Two cross rails tie the legs of a wheeled laminator stand, and this part joins a rail's end to a post. The post offers a flat steel face 60 mm wide. The rail ends in a solid steel block, 25 mm wide and 54 mm high, whose top is 25 mm above the rail's centreline. Two M6 bolts cross the block horizontally: one 15 mm from the post's face at the height of the centreline, the other 23 mm from the face and 12 mm higher. The joint must let the rail be taken off, and must hold about 40 N m in the upright plane when somebody shoves the machine by one end. It is used indoors; 1,600 are needed a year.

The joint has to grip a solid block from both sides and pass a moment to the post, so a U with its back welded to the post does the work. It is laser cut from 1.9 mm DC01 sheet, folded over a mandrel, then powder coated with the leg.

Inside, the U is 25.5 mm wide. The 0.25 mm a side lets a painted block slide in, and the thin legs close on it when the bolts are tightened. The legs reach 32 mm from the post, which leaves 9 mm, or 1.5 bolt diameters, beyond the outer bolt. The bracket is 58 mm high, level with the block's top and 4 mm longer below.

The bolts are 14.4 mm apart, so 40 N m puts 2.8 kN on each if friction is ignored. Spread over two 1.9 mm walls that is 2,800 / (2 x 1.9 x 6) = 123 MPa of bearing pressure. The 6.6 mm holes clear M6.

The part in CadQuery (millimetres):

```python
"""Rail bracket. A U with its back on the post at x = 0; z = 0 is the rail's middle."""

import cadquery as cq

BEND_R = 2
CLEAR = {4: 4.5, 6: 6.6, 8: 9}  # clearance holes
CLIP_SHEET = 1.9
RAIL_H = 50
BRACKET_H = 58
BRACKET_L = 32  # leaves 1.5 diameters beside the outer bolt
SHOE_W = 25
BRACKET_PLAY = 0.25
BRACKET_W = SHOE_W + 2 * (BRACKET_PLAY + CLIP_SHEET)
RAIL_BOLTS = [(15, 0), (23, 12)]  # from the post and above the rail's middle


def channel_section(plane, w, h, t, r):
    """Folded sheet with its back on the x axis and its legs along -y."""
    outer = r + t
    return (
        cq.Workplane(plane)
        .moveTo(-w / 2, -h)
        .lineTo(-w / 2, -outer)
        .tangentArcPoint((outer, outer))
        .lineTo(w / 2 - outer, 0)
        .tangentArcPoint((outer, -outer))
        .lineTo(w / 2, -h)
        .lineTo(w / 2 - t, -h)
        .lineTo(w / 2 - t, -outer)
        .tangentArcPoint((-r, r))
        .lineTo(-w / 2 + outer, -t)
        .tangentArcPoint((-r, -r))
        .lineTo(-w / 2 + t, -h)
        .close()
    )


bolt_holes = (
    cq.Workplane("XZ")
    .pushPoints([(-x, z) for x, z in RAIL_BOLTS])
    .circle(CLEAR[6] / 2)
    .extrude(BRACKET_W, both=True)
)

top = cq.Plane(origin=(0, 0, RAIL_H / 2), xDir=(0, -1, 0), normal=(0, 0, 1))

result = (
    channel_section(top, BRACKET_W, BRACKET_L, CLIP_SHEET, BEND_R)
    .extrude(-BRACKET_H)
    .cut(bolt_holes)
)
```
